What we need here is a foot for the left legs of an aircraft that lands on fields. The leg is a flat aluminium bar, 50 mm wide fore and aft and 5 mm thick, straight over its last 84 mm. It leans 8° from upright, its top toward the aircraft's middle. Datum is the centre of its square-cut end, which stands 11 mm above the ground. A 3 mm rubber sole, cut to your outline, goes underneath. The foot presses down with up to 290 N at touchdown and must not punch into turf, so keep the average pressure under 0.12 MPa. It also gets dragged through stubble. Sun, mud and rain are normal. It is glued on for good. Quantity is 300 a year, with as many mirrored ones for the right.

290 N at under 0.12 MPa asks for at least 2,420 mm² of sole. A rounded rectangle of 110 × 26 mm has about 2,800, which brings the average pressure to 0.10 MPa. It sits 6 mm ahead of the leg's centre.

From there the body tapers quickly, to 61 × 14 mm at 24 mm up and 55 × 10 mm at its top, 68 mm up, so stubble slides off. The upper sections step inward with the leg's 8° lean, which is why left and right are mirror images.

The bar goes about 60 mm deep into a pocket with 0.15 mm all round for glue, and the walls left at the mouth are 2.1 mm inboard, 2.6 mm outboard and about 1.7 mm at the inboard corners, where they are thinnest. Its end rests on 8 mm of plastic, so landing loads go straight down and don't hang on the glue.

It is printed in ASA, which stands sun, upright on its flat underside. A mould for each hand would be hard to repay at this number.

The part in CadQuery (millimetres):

```python
"""Left shoe.

The origin is on the underside, 8.15 mm below the centre of the leg's end and 0.26 mm outboard of it.
x points forward, y outboard and z up.
"""

import math
import cadquery as cq

BOND = 0.15  # glue line round the leg
ARCH_TOP = 269
ARCH_W = 50
ARCH_T = 5
ARCH_FLAT = 65
ARCH_R = 200
ARCH_TURN = 82
ARCH_SHIN = 84
SOLE, SOLE_T, SOLE_AHEAD, SHOE_H = (110, 26), 3, 6, 68
ARCH_KNEE = (
    cq.Location((0, ARCH_FLAT, -ARCH_T / 2 - ARCH_R))
    * cq.Location((0, 0, 0), (1, 0, 0), -ARCH_TURN)
    * cq.Location((0, 0, ARCH_R))
)  # y runs on down the leg
ARCH_END = ARCH_KNEE * cq.Location((0, ARCH_SHIN, 0))
FOOT_Y = round(ARCH_END.toTuple()[0][1])

lean = 1 / math.tan(math.radians(ARCH_TURN))
sections = [
    cq.Sketch()
    .rect(length, width)
    .vertices()
    .fillet(width / 3)
    .reset()
    .moved(cq.Location((ahead, -lean * max(z - 8, 0), z)))
    for z, length, width, ahead in (
        (0, *SOLE, SOLE_AHEAD),
        (5, *SOLE, SOLE_AHEAD),
        (13, 80, 19, 4),
        (24, 61, 14, 1),
        (SHOE_H, ARCH_W + 5, ARCH_T + 5, 0),
    )
]
shoe = cq.Workplane("XY").placeSketch(*sections).loft(ruled=True)

leg = (
    cq.Location((0, -FOOT_Y, ARCH_TOP - SOLE_T))
    * ARCH_END
    * cq.Location((0, BOND - ARCH_SHIN / 2, 0))
)
socket = cq.Workplane(cq.Plane(leg)).box(ARCH_W + 2 * BOND, ARCH_SHIN, ARCH_T + 2 * BOND)

result = shoe.cut(socket)
```
